A cordless forehead thermometer of 110 g needs a place on a robot's deck from which a patient can lift it with one hand. Its grip is 40 x 30 mm in section, and its trigger begins about 62 mm above the grip's foot. The deck is a 3 mm skin with an opening of 48 x 38 mm and 9 mm corners; across the opening's longer side the surface falls from about 921 to 900 mm above the floor. The foot must stand at 872 mm. Electronics lie under the deck, which is wiped wet every day, and 50 robots a year each take one.

Wet wiping above electronics decides the form: a closed cup, not a ring. The floor is 2.5 mm thick and the walls 2.6 mm, and the cavity of 42 x 32 mm leaves 1 mm round the grip. It is 55 mm deep, so most of the grip is held and the trigger stays above the rim.

A collar reaches 5 mm over the deck all round the opening and is bonded there. Its underside follows the falling surface while its top stays level at 927 mm, so the thermometer stands upright and water on the deck meets a raised edge. A small lip rises 4 mm further under the trigger.

The sloping underside would need a tool of its own in any moulding. At 50 a year the piece is powder-printed in PA12, then filled and painted.

The model, in CadQuery:

```python
"""Holster."""

import cadquery as cq

deck_top = 923
tray_outline = [(246, 899), (180, 899), (140, deck_top)]
holster_x, holster_y, holster_w, holster_d = 164, 150, 48, 38
holster_r = 9
holster_floor, holster_lip = 872, 18


def window_prism(by, start, end):
    """The holster's window, moved inward and extruded along z."""
    return (
        cq.Workplane("XY", origin=(holster_x, holster_y, start))
        .rect(holster_w - 2 * by, holster_d - 2 * by)
        .extrude(end - start)
        .edges("|Z")
        .fillet(holster_r - by)
    )


def round_edge(body, x, z, radius):
    """Rounds the edge along y that passes through x, z."""
    return body.edges(cq.selectors.NearestToPointSelector((x, holster_y, z))).fillet(radius)


# The deck under the holster, with the slope of its tray
deck = (
    cq.Workplane("XZ", origin=(0, holster_y, 0))
    .polyline([(100, 800), (246, 800), *tray_outline, (100, deck_top)])
    .close()
    .extrude(50, both=True)
)
deck = round_edge(deck, 180, 899, 60)
deck = round_edge(deck, 140, deck_top, 50)

left = holster_x - holster_w / 2
lip = (
    cq.Workplane("XZ", origin=(0, holster_y, 0))
    .polyline([
        (left - holster_lip, deck_top - 1),
        (left - holster_lip, deck_top + 3),
        (left - 6, deck_top + 8),
        (left + 2, deck_top + 8),
        (left + 2, deck_top - 1),
    ])
    .close()
    .extrude(9, both=True)
)  # under the trigger
lip = round_edge(lip, left - holster_lip, deck_top + 3, 2)
lip = round_edge(lip, left - 6, deck_top + 8, 3)
lip = round_edge(lip, left + 2, deck_top + 8, 1)

result = (
    window_prism(-5, 890, deck_top + 4)
    .faces(">Z")
    .edges()
    .fillet(2)
    .union(lip)
    .cut(deck)
    .union(window_prism(0.4, holster_floor - 2.5, deck_top + 4))
    .cut(window_prism(3, holster_floor, deck_top + 4))
)
```
